A sliding block on a pump head travels 16 mm up and down the front of a wall. Ribs guide it sideways; this piece only has to keep it from coming off the wall.

- Wall: 2.5 mm thick, with upright slots 6 mm wide. Two of these pieces share each slot, 15 mm apart.
- Block: its rear face runs 0.2 mm in front of the wall and has a hole for a 2.9 mm thread-forming screw at each place.
- The screw comes from behind, with a head 5.5 mm across. It must be fully tight while the block still slides freely.
- A hand pulling on the block's lever can put 80 N on one piece.
- Wet at times, wiped with ethanol.
- Quantity: 12,000 a year, four to a pump.

The screw has to clamp something solid, or tightening it would jam the block. So the piece is a flanged sleeve: its end stands hard on the block, and the flange hooks behind the wall.

From flange to end it is 2.8 mm long. The 2.5 mm wall and the 0.2 mm gap in front leave 0.1 mm of play behind. That length is what matters most, and turning holds it well. 303 stainless cuts cleanly and resists rust.

The sleeve is 5.5 mm across in the 6 mm slot, so it stays clear of the sides and leaves guiding to the ribs. The flange is 8.5 mm across and 1.5 mm thick and laps the slot by 1.25 mm on each side. That gives about 10 mm² of contact, or 8 MPa under 80 N. The 3.1 mm bore passes the screw and leaves its head a full ring to bear on.

The part in FreeCAD (millimetres):

```python
"""Slide bush."""

import FreeCAD as App
import Part
from FreeCAD import Vector

SHELL = 2.5
DECK = 18
BLOCK_BACK = 18.2
BUSH_D, BUSH_BORE, BUSH_FLANGE = 5.5, 3.1, (8.5, 1.5)  # they only keep the block on the body


def turned(*profile):
    """A round piece from its corners (diameter, z)."""
    points = [Vector(d / 2, 0, z) for d, z in profile]
    face = Part.Face(Part.makePolygon(points + points[:1]))
    return face.revolve(Vector(0, 0, 0), Vector(0, 0, 1), 360)


def bush_profile():
    d, t = BUSH_FLANGE
    return [(d, 0), (d, t), (BUSH_D, t), (BUSH_D, t + 0.1 + SHELL + BLOCK_BACK - DECK)]


result = turned((BUSH_BORE, 0), *bush_profile(), (BUSH_BORE, bush_profile()[-1][1]))
Part.show(result)
```
